Design the bearing for the brush rollers of a pool cleaner. It runs submerged, with no grease, at 40 rpm in both directions, and carries up to 110 N radially.

Take the inner face of the side plate as datum. The plate has a seat through it, 9 mm deep: 19 mm in diameter at the datum, closing by 0.6° a side, with a small lead-in. Beside the seat stand two keys, opposite each other, 5.6 mm wide and 1.3 mm high; their near faces are 20.6 mm apart. The roller's plastic journal is 14 mm in diameter at its shoulder, tapers by 0.5° a side and ends 9.8 mm outward of the datum. Its shoulder turns 3 mm inward of the datum and a wheel hub 11.5 mm outward of it; the roller must keep about 1 mm of end float each way.

It goes in from the inside by hand, without tools or screws, and must not turn or work loose. Four per machine, 80,000 a year.

Acetal runs on a plastic journal with water as its only lubricant and takes up little of it. At 110 N over 14 x 10.5 mm, the length on which the journal bears, the pressure is about 0.75 MPa, at only 0.03 m/s.

The bore has 0.3 mm of play on the journal's nominal 14 mm, and about 0.4 mm with the journal's taper, for grit and mould draft. The barrel tapers with its seat. A 1.6 mm flange stops it at the inner face and leaves 1.4 mm to the roller's shoulder; the other end leaves 1 mm to the wheel's hub.

Two slits at each end of a diameter free two arms from 2.5 mm above the flange. Their barbs stand 0.6 mm proud and snap behind the plate's outer face. Notches that narrow from 6.0 to 5.8 mm through the flange drop over the keys. They run on along the barrel, so that the mould's core reaches under the barbs and no slide is needed. For 80,000 a year that keeps the tool simple.

CAD program (build123d, mm):

```python
"""Bush. Runs in water; z = 0 is the face of its flange that rests on the side plate's inner face, and z runs outward. Two barbed arms hold it in the plate, two notches on its keys."""

import math
from build123d import *

DRAFT = 1.0
SHUT_OFF = 4.0  # the lean of a window's edges, where cavity and core shut on each other
SUPPORT_RIM = 9
STUB_D = 14
BUSH_D, BUSH_PLAY, BUSH_KEY, BUSH_CATCH = 19, 0.3, 5.6, SUPPORT_RIM + 0.25
BUSH_NOTCH, SLIT_Z = BUSH_KEY + 0.5, 2.5  # the notch's width, 2 under the flange's face; where the arms' slits end


def tan(degrees):
    return math.tan(math.radians(degrees))


def outline(points, inset=0.0):
    """A closed wire through corners (u, v) or (u, v, radius), moved inward by inset."""
    at = [Vector(p[0], p[1]) for p in points]
    hand = math.copysign(1, sum(a.cross(b).Z for a, b in zip(at, at[1:] + at[:1])))
    corners = []
    for k, p in enumerate(points):
        a, b = (at[k] - at[k - 1]).normalized(), (at[(k + 1) % len(at)] - at[k]).normalized()
        turn = math.atan2(a.cross(b).Z, a.dot(b))
        left = Vector(-a.Y - b.Y, a.X + b.X).normalized()
        tip = at[k] + left * (hand * inset / math.cos(turn / 2))
        if len(p) < 3 or not p[2]:
            corners.append([tip])
            continue
        r = max(p[2] - inset * math.copysign(1, turn * hand), 0.2)
        leg = r * abs(math.tan(turn / 2))
        corners.append([tip - a * leg, tip + left * math.copysign(r / math.cos(turn / 2) - r, turn), tip + b * leg])
    edges = []
    for c, following in zip(corners, corners[1:] + corners[:1]):
        if len(c) == 3:
            edges.append(Edge.make_three_point_arc(*c))
        edges.append(Edge.make_line(c[-1], following[0]))
    return Wire(edges)


def prism(points, start, end, draft=DRAFT, inset=0.0, plane=Plane.XY):
    """The outline carried along the plane's normal from start to end; it narrows by draft on the way."""
    if not draft:
        return Solid.extrude(plane.offset(start) * Face(outline(points, inset)), plane.z_dir * (end - start))
    return Solid.make_loft([plane.offset(start) * outline(points, inset), plane.offset(end) * outline(points, inset + abs(end - start) * tan(draft))], ruled=True)


def box(u0, u1, v0, v1, r=0):
    return [(u0, v0, r), (u1, v0, r), (u1, v1, r), (u0, v1, r)]


def slab(x0, x1, y0, y1, z0, z1, draft=0.0, r=0):
    return prism(box(x0, x1, y0, y1, r), z0, z1, draft)


def turned(points):
    """A solid of revolution about z from (r, z) or (r, z, radius) corners."""
    return Solid.revolve(Plane.XZ * Face(outline(points)), 360, Axis.Z)


def around(shape, count, first=0.0):
    return [shape.rotate(Axis.Z, first + 360 * k / count) for k in range(count)]


def both(shape):
    return [shape, shape.mirror(Plane.YZ)]


def bush_notches():
    half = BUSH_NOTCH / 2
    return around(slab(-half, half, 0, BUSH_D, -2, BUSH_CATCH, SHUT_OFF) & slab(-5, 5, BUSH_D / 2 - 0.6, BUSH_D + 2, -2, BUSH_CATCH, 0.6), 2)


def bush_slits():
    """The arms between them taper with the notches."""
    arm = BUSH_NOTCH / 2 - (SLIT_Z + 2) * tan(SHUT_OFF)
    return both(slab(arm, arm + 1, -20, 20, SLIT_Z, BUSH_CATCH + 3, -SHUT_OFF))


r, out, end = (STUB_D + BUSH_PLAY) / 2, BUSH_D / 2 - 0.03, BUSH_CATCH + 1.2
with BuildPart() as bush:
    with BuildSketch(Plane.XZ):
        Polygon((r + 0.6, -1.6), (out + 3, -1.6), (out + 3, 0), (out, 0), (out - 0.1, end - 0.6), (out - 0.5, end), (r - 0.05, end), (r + 0.05, -1), align=None)
    revolve(axis=Axis.Z)
    barb = turned([(out - 1, BUSH_CATCH), (out + 0.5, BUSH_CATCH), (out + 0.5, BUSH_CATCH + 0.3), (out - 0.3, end), (out - 1, end)])
    add((barb & slab(-BUSH_KEY / 2, BUSH_KEY / 2, -20, 20, 0, end + 1)).solids())
    add(bush_slits(), mode=Mode.SUBTRACT)
    add(bush_notches(), mode=Mode.SUBTRACT)

result = bush.part
```
